A ring piston drives the jaws of a pneumatic gripper by pulling a hollow steel stem with 691 N at 8 bar. Measured from the lower stop, its 36 mm cylinder ends in a flat roof at 9.4 mm, with a 14 mm hole for the stem, and the piston must travel 3.6 mm between the two. The stem is 13.96 mm across; from its end it has an 11.2 mm bore, then an M11 × 0.75 thread from 1.8 to 7.2 mm, and at the upper stop that end is level with the roof. A fixed 7.96 mm tube passes through the middle and widens 7.8 mm above the roof. Switches outside the cylinder must sense a 30 × 25 × 1.5 mm ring magnet at any angle of the piston. Both sliding gaps take 1.78 mm X-rings. Yearly need: 600.

Two stops 9.4 mm apart and 3.6 mm of travel leave 5.8 mm for the body. I turn it from 7075-T6 bar, with rim, pilot and seat in one chucking so that they run true, and hard anodise it.

A 14 mm pad stands 0.6 mm below the underside, and an 18 mm seat 0.4 mm above the crown. Only these touch the stops, so air reaches the rest of the face at once. The seat is also the shoulder for the stem's end.

The hollow nipple has an 11.17 mm pilot, an undercut and the M11 thread. The undercut, 9.9 mm over an 8.2 mm bore, leaves 24 mm², and 691 N gives 29 MPa there before tightening. The rim is 35.8 mm, and both X-ring glands are about 1.5 mm deep, a squeeze of about 15%. The magnet lies flush in a groove in the crown. Two 2.5 mm holes in the underside take a pin driver.

The part in build123d (millimetres):

```python
"""Piston. The origin is the middle of the pad's face; SPIGOT_Z (the lower stop), ROOF_Z and PISTON_Z count from a plane 7 mm below the lower stop."""

from math import cos, radians, sin, tan
from build123d import *

EDGE = 0.3
BORE_D = 36
TUBE_D = 8
STROKE = 3.6
ROOF_Z = 16.4
X_GROOVE_W = 2.15
X_GROOVE_DEPTH = 1.5
SPIGOT_Z = 7
PISTON_D, PISTON_BORE_D, PISTON_H = 35.8, 8.2, 13.2
PISTON_Z = SPIGOT_Z + STROKE
PAD_D, PAD_H, CROWN_H, SEAT_D, SEAT_H = 14, 0.6, 5.4, 18, ROOF_Z - PISTON_Z
PISTON_SEAL_H, TUBE_SEAL_H = 3.3, 2.1
MAGNET_D, MAGNET_BORE_D, MAGNET_H, MAGNET_GAP = 30, 25, 1.5, 0.1
WRENCH_R, WRENCH_ANGLES, WRENCH_D, WRENCH_DEPTH = 9.5, (0, 180), 2.5, 2.5  # holes for a two-pin driver
JOINT_D = 11
JOINT_CHAMFER = 0.5
PILOT_D, PILOT_H = 11.17, 1.4
UNDERCUT_D, UNDERCUT_W = 9.9, 1.5
DRILL_POINT = 140


def polar(r, angle, z=0):
    return r * cos(radians(angle)), r * sin(radians(angle)), z


def from_below(r, angles, z):
    return [Plane(polar(r, angle, z), z_dir=(0, 0, -1)) for angle in angles]


def revolved(*corners):
    """A turned shape about z from its (radius, height) corners."""
    with BuildPart() as shape:
        with BuildSketch(Plane.XZ):
            Polygon(*corners, align=None)
        revolve(axis=Axis.Z)
    return shape.part


def point_length(d):
    return d / 2 / tan(radians(DRILL_POINT / 2))


def drilled(d, depth):
    """A blind hole down from z = 0, ending in the drill's point."""
    return revolved((0, 0), (d / 2, 0), (d / 2, -depth), (0, -depth - point_length(d)))


def lead_in(d, width=EDGE):
    """The 45 degree chamfer at the mouth of a hole, down from z = 0."""
    return revolved((0, 0), (d / 2 + width, 0), (d / 2 - width, -2 * width), (0, -2 * width))


def cut(shape, places):
    with Locations(*places):
        add(shape, mode=Mode.SUBTRACT)


rim, bore, pilot, nipple, half = PISTON_D / 2, PISTON_BORE_D / 2, PILOT_D / 2, JOINT_D / 2, X_GROOVE_W / 2
outer, inner, low, high = BORE_D / 2 - X_GROOVE_DEPTH, TUBE_D / 2 + X_GROOVE_DEPTH, SEAT_H + PILOT_H, SEAT_H + PILOT_H + UNDERCUT_W
with BuildPart() as piston:
    add(revolved(
        (bore + EDGE, 0), (PAD_D / 2, 0), (PAD_D / 2 + PAD_H, PAD_H), (rim, PAD_H),
        (rim, PISTON_SEAL_H - half), (outer, PISTON_SEAL_H - half), (outer, PISTON_SEAL_H + half), (rim, PISTON_SEAL_H + half),
        (rim, CROWN_H - EDGE), (rim - EDGE, CROWN_H), (SEAT_D / 2 + SEAT_H - CROWN_H, CROWN_H), (SEAT_D / 2, SEAT_H),
        (pilot, SEAT_H), (pilot, low), (UNDERCUT_D / 2, low), (UNDERCUT_D / 2, high), (nipple, high), (nipple, PISTON_H - JOINT_CHAMFER), (nipple - JOINT_CHAMFER, PISTON_H),
        (bore + EDGE, PISTON_H), (bore, PISTON_H - EDGE),
        (bore, TUBE_SEAL_H + half), (inner, TUBE_SEAL_H + half), (inner, TUBE_SEAL_H - half), (bore, TUBE_SEAL_H - half), (bore, EDGE)))
    with BuildSketch(Plane.XY.offset(CROWN_H)):
        Circle(MAGNET_D / 2 + MAGNET_GAP)
        Circle(MAGNET_BORE_D / 2 - MAGNET_GAP, mode=Mode.SUBTRACT)
    extrude(amount=-MAGNET_H, mode=Mode.SUBTRACT)
    cut(drilled(WRENCH_D, WRENCH_DEPTH), from_below(WRENCH_R, WRENCH_ANGLES, PAD_H))
    cut(lead_in(WRENCH_D), from_below(WRENCH_R, WRENCH_ANGLES, PAD_H))

result = piston.part
```
